- What it does: carries the two wheels of a radiator caster, one on each end, and keeps them on.
- Datum: the caster's middle plane; distances along the axle, same both sides.
- Body hub: plastic, 5.9 mm bore, reaching 6 mm either side. The axle must not turn or shift in it.
- Wheels: plastic, free-running 6.2 mm bores from 6.3 mm out, closed at 15.1 mm.
- Each bore has a ring bead, 5.7 mm in diameter at its crest, 12 to 12.3 mm out. It can stretch over the axle's end once.
- Wheel load: 90 N each, acting 10.5 mm out.
- Slow rolling, indoors, sometimes damp.
- Quantity: 400,000 a year.

Both wheels have closed faces, so nothing can be fastened from outside; the axle must hold them by its own shape. It is a 6 mm pin of C10C wire, 29 mm long, with a groove near each end for the wheel's bead.

The grooves are 12 mm from the middle, 1.5 mm wide and 5.4 mm in diameter. The bead overlaps the full diameter by 0.15 mm a side, and the groove's width gives the wheel some end play. Chamfers of 0.5 mm lead the ends into hub and wheels.

Bending is slight: 90 × 4.5 / 21.2 = 19 MPa at the hub's face. The 6 mm diameter serves the plastic bores, by keeping their pressure low. One diameter throughout lets the pin press through the hub from either side, 0.1 mm tight. Wire is cut and pointed, the grooves are rolled, and zinc plating follows.

The part in FreeCAD (millimetres):

```python
"""Axle."""

import FreeCAD as App
import Part
from FreeCAD import Vector

axle_d = 6
axle_length = 29
axle_chamfer = 0.5
axle_groove_at, axle_groove_w, axle_groove_d = 12, 1.5, 5.4


def groove(pin, z, d, width):
    """Cuts a groove from a pin, down to the diameter d."""
    base = Vector(0, 0, z - width / 2)
    ring = Part.makeCylinder(axle_d, width, base).cut(
        Part.makeCylinder(d / 2, width, base)
    )
    return pin.cut(ring)


axle = Part.makeCylinder(axle_d / 2, axle_length, Vector(0, 0, -axle_length / 2))
rims = [e for e in axle.Edges if isinstance(e.Curve, Part.Circle)]
axle = axle.makeChamfer(axle_chamfer, rims)
for z in (-axle_groove_at, axle_groove_at):
    axle = groove(axle, z, axle_groove_d, axle_groove_w)

result = axle
Part.show(result)
```
